Two swing arms and two spring struts on one side of a rover hang between a pair of brackets 24 mm apart; this is the inner one. From its centre, with y up, the arms' pivot pins enter at (±30, −30) on 7.97 mm seats, 5.4 mm long. The struts hang on hollow posts at (±30, 30), and an M5 screw through each post must be held here. One face lies against a sheet-metal wall with openings for those screws. The other meets a 20 × 30 mm spacer, with four M4 screws passing through on a 12 mm square and two 4 mm dowels at (0, ±11). A pin loads its seat with up to 460 N in any direction across its axis. The place is dry but dusty, and the yearly need is 200.

The four points lie on a 60 mm square about a small clamped middle, so the plate becomes an X with one leg to each. A leg is 19 mm wide at its root and 6 mm thick. With 460 N across it, 33 mm out, the stress is 460 × 33 / 361 = 42 MPa, low for 6061-T6.

The pin eyes are 8 mm, in tips of 8.5 mm radius, which leaves a 4.5 mm wall. The upper holes are tapped M5 through the full 6 mm, so no nut is needed against the wall.

An 8 mm fillet fills each crotch. It leaves about 3.4 mm of metal outside the dowel holes, where a sharp crotch would leave only 0.4 mm.

The outline is laser-cut. Pin eyes, dowel holes and threads are then made in one set-up, so their positions agree, and the plate is anodised.

CAD program (OpenSCAD, mm):

```openscad
// Inner bracket. Its upper eyes are tapped for the struts' screws.

$fn = 96;
eps = 0.01;

EYE = 30;  // the X bracket's eyes lie this far from its middle, both ways
SIDES = [1, -1];
CLEAR = 4.5;  // M4
X_T = 6;
X_TIP_R = 8.5;
X_ROOT_W = 19;
X_FILLET = 8;
X_CHAMFER = 0.5;
X_EYE_D = 8;
X_BOLTS = 12;
X_DOWEL_D = 4;
X_DOWEL_AT = 11;
SEAT_PLAY = 0.03;
TAP_D = 5;

function grid(x, y) = [for (i = [-1, 1], j = [-1, 1]) [i * x, j * y]];

X_HOLES = grid(X_BOLTS / 2, X_BOLTS / 2);
X_DOWELS = [for (way = SIDES) [0, way * X_DOWEL_AT]];
LOW_EYES = [for (end = SIDES) [end * EYE, -EYE]];
TOP_EYES = [for (end = SIDES) [end * EYE, EYE]];

crotch = X_ROOT_W / sqrt(2);
// Angle between a leg's flank and the axis through its crotch
flank = atan2(EYE, EYE - crotch) - asin(X_TIP_R / norm([EYE - crotch, EYE]));
fillet_at = crotch + X_FILLET / sin(flank);

function polar(r, angle) = r * [cos(angle), sin(angle)];

function arc(centre, r, start, end, steps = $fn / 2) =
    [for (i = [0 : steps]) centre + polar(r, start + (end - start) * i / steps)];

// Counterclockwise: each leg's tip, then the fillet to the next leg
function x_outline(inset = 0) = [
    for (turn = [0 : 90 : 270])
        each concat(
            arc(polar(EYE * sqrt(2), turn + 45), X_TIP_R - inset,
                turn + flank - 90, turn + 180 - flank),
            arc(polar(fillet_at, turn + 90), X_FILLET + inset,
                turn + 360 - flank, turn + 180 + flank)
        )
];

module x_body() {
    // [height, inset] of each section
    sections = [
        [0, X_CHAMFER],
        [X_CHAMFER, 0],
        [X_T - X_CHAMFER, 0],
        [X_T, X_CHAMFER]
    ];
    n = len(x_outline());
    last = len(sections) - 1;

    polyhedron(
        points = [for (s = sections) for (p = x_outline(s[1])) [p[0], p[1], s[0]]],
        faces = concat(
            [[for (i = [0 : n - 1]) i]],
            [for (k = [0 : last - 1]) for (i = [0 : n - 1])
                let (j = (i + 1) % n, low = k * n, high = low + n)
                each [
                    [low + i, high + i, high + j],
                    [low + i, high + j, low + j]
                ]],
            [[for (i = [n - 1 : -1 : 0]) last * n + i]]
        ),
        convexity = 6
    );
}

module holes(d, places) {
    for (p = places)
        translate([p[0], p[1], -eps])
            cylinder(d = d, h = X_T + 2 * eps);
}

module x_plate() {
    difference() {
        x_body();
        holes(CLEAR, X_HOLES);
        holes(X_EYE_D, LOW_EYES);
        holes(TAP_D, TOP_EYES);
        holes(X_DOWEL_D + SEAT_PLAY, X_DOWELS);
    }
}

x_plate();
```
